Two ball bearings on a driven wheel axle must stay a fixed distance apart while an end screw clamps their inner rings.

Datum: the face of the first inner ring.

- The axle is 25 mm, with a k6 fit under the bearings.
- The second inner ring begins 39 mm away. A separate spacer of that length holds the outer rings apart.
- Inner rings are 33.6 mm outside. The outer spacer, which stands still, has a 46 mm bore.
- Allow 30 kN of clamping force.
- The part turns with the axle at 125 rpm in a sealed space.
- 240 a year.

This sleeve is a strut: its length sets the bearings and its end faces carry the clamp. I make it 39 mm long, equal to the outer spacer, so the clamp doesn't preload one bearing against the other.

The bore is 25.2 mm, which slides over the k6 seat. The outside is 31 mm. That keeps it within the inner rings' 33.6 mm and leaves 7.5 mm all round to the fixed spacer.

After 0.5 mm chamfers the end faces measure 168 mm², so 30 kN gives 179 MPa. C45 takes that, where a soft aluminium sleeve might settle and loosen the screw. It is turned from tube, which saves drilling out most of a bar.

The part in build123d (millimetres):

```python
"""Inner spacer."""

from build123d import *

BEARING_W = 18
BEARING_SPAN = 57
SPACER_L = BEARING_SPAN - BEARING_W
SPACER_BORE = 25.2
INNER_SPACER_D = 31
EDGE = 0.5  # lead-in chamfer


def outline(plane, points):
    with BuildSketch(plane) as sketch:
        with BuildLine():
            Polyline(*points, close=True)
        make_face()
    return sketch.sketch


def ring_profile(outside, bore, length, edge=EDGE):
    r, b = outside / 2, bore / 2
    return [(b + edge, 0), (r - edge, 0), (r, edge), (r, length - edge), (r - edge, length), (b + edge, length),
            (b, length - edge), (b, edge)]


profile = ring_profile(INNER_SPACER_D, SPACER_BORE, SPACER_L)

with BuildPart() as piece:
    revolve(outline(Plane.XZ, profile), Axis.Z)

result = piece.part
```
